Between a burner's valve and its head, this part lets the gas jet draw in air, mixes the two and carries the head. Heights count from the valve body's top face, on which it stands: the body's M14 x 0.5 male outlet rises to 6.5 mm, the jet's tip is at 10.5 mm, and the head's floor lies at 47 mm, 1.2 mm thick, with a 15.1 mm hole that is straight for 0.5 mm and then opens at 45°. An 18 mm high spring sleeve, curled to grip a 15 mm cylinder, rests from 5.8 mm up and must cover the air inlets there and clear them when raised 10 mm. The head may reach 250 °C and little of that heat should reach the plastic below; hands unscrew the joint with up to 5 N m to change the jet; 50,000 a year are needed.

Heat sets the wall. Drawn tube of 15 x 0.75 mm conducts 0.12 x 33.6/40 = 0.10 W/K, and a wall twice as thick nearly double.

That leaves little metal for a thread, but the M14 x 0.5 is shallow and keeps 0.5 mm. At 5 N m the foot is clamped with about 2,100 N, and 2,100/(π x 14.5 x 0.5) gives 92 MPa.

Two 6 mm air ports are centred 11.3 mm up, beside the jet's tip. They span 8.3 to 14.3 mm, so the sleeve's height covers them at rest, and its lower edge clears them by 1.5 mm when raised.

The head is held without solder or screws. A 16.2 mm bead is upset under its floor, and the tube's end is flared into the 45° opening above. C260 is chosen because it bears that forming.

CAD program (FreeCAD, mm):

```python
"""Mixing tube. Cut straight; in the head, one stroke upsets the bead and flares the end at 45 degrees.

The tube stands on Z = 0, the valve body's top face; BODY_TOP, OUTLET_TOP, TUBE_TOP and PORT_Z count from 49.7 mm below it.
"""

import FreeCAD as App
import Part
from FreeCAD import Vector
from math import radians, sqrt, tan

BODY_TOP = 49.7
TAP_LEAD = 3  # pitches at the end of a blind tapped hole that no screw enters
OUTLET_D = 14
OUTLET_PITCH = 0.5
OUTLET_TOP = 56.2
TUBE_D, TUBE_TOP, TUBE_EDGE = 15, 96.7, 0.1
TUBE_BORE, TUBE_THREAD_L = OUTLET_D - OUTLET_PITCH, OUTLET_TOP - BODY_TOP + TAP_LEAD * OUTLET_PITCH  # a thin wall keeps heat from the valve body and the plastic below
BEAD_D, BEAD_L, FLARE = 16.2, 1.1, 0.8  # the head's floor is clamped between an upset bead and the tube's flared end
PORT_D, PORT_Z = 6, 61  # two air ports under the sleeve
FLOOR_HOLE = 15.1
FLOOR_LAND = 0.5


def slope(angle):
    return tan(radians(angle))


def half_section(*points):
    """A face to revolve about Z, from (radius, height) points."""
    corners = [Vector(r, 0, z) for r, z in points]
    return Part.Face(Part.makePolygon(corners + corners[:1]))


def groove(d, z, width, outer):
    """Half section of a ring groove between two diameters, from z upward."""
    return half_section((d / 2, z), (outer / 2, z), (outer / 2, z + width), (d / 2, z + width))


def rim(shape, radius, z):
    """The circular edges about Z with this radius and height."""
    return [
        e for e in shape.Edges
        if isinstance(e.Curve, Part.Circle)
        and abs(e.Curve.Radius - radius) < 1e-4
        and abs(e.Curve.Center.z - z) < 1e-4
    ]


TUBE_L, TUBE_WALL = TUBE_TOP - BODY_TOP, (TUBE_D - TUBE_BORE) / 2
TUBE_BLANK_L = TUBE_L + FLOOR_LAND + FLARE * sqrt(2) + BEAD_L * (BEAD_D**2 - TUBE_D**2) / (TUBE_D**2 - TUBE_BORE**2)
formed = True

outer, inner, knee, across = TUBE_D / 2, TUBE_BORE / 2, TUBE_L + FLOOR_LAND - (FLOOR_HOLE - TUBE_D) / 2, TUBE_WALL / sqrt(2)
bead = [(BEAD_D / 2, TUBE_L - BEAD_L), (BEAD_D / 2, TUBE_L)]
flare = [(outer + FLARE, knee + FLARE), (outer + FLARE - across, knee + FLARE + across), (inner, knee + TUBE_WALL * slope(22.5))]

if formed:
    section = half_section((inner, 0), (outer, 0), (outer, TUBE_L - BEAD_L), *bead, (outer, TUBE_L), (outer, knee), *flare)
else:
    section = groove(TUBE_BORE, 0, TUBE_BLANK_L, TUBE_D)
tube = section.revolve(Vector(0, 0, 0), Vector(0, 0, 1), 360)
if formed:
    for (radius, z), rounding in zip(bead, (0.5, 0.15)):
        tube = tube.makeFillet(rounding, rim(tube, radius, z))
tube = tube.makeChamfer(TUBE_EDGE, rim(tube, outer, 0))

tube = tube.cut(Part.makeCylinder(OUTLET_D / 2, TUBE_THREAD_L))
port_l = TUBE_D + 1
tube = tube.cut(Part.makeCylinder(PORT_D / 2, port_l, Vector(0, -port_l / 2, PORT_Z - BODY_TOP), Vector(0, 1, 0)))

result = tube
Part.show(result)
```
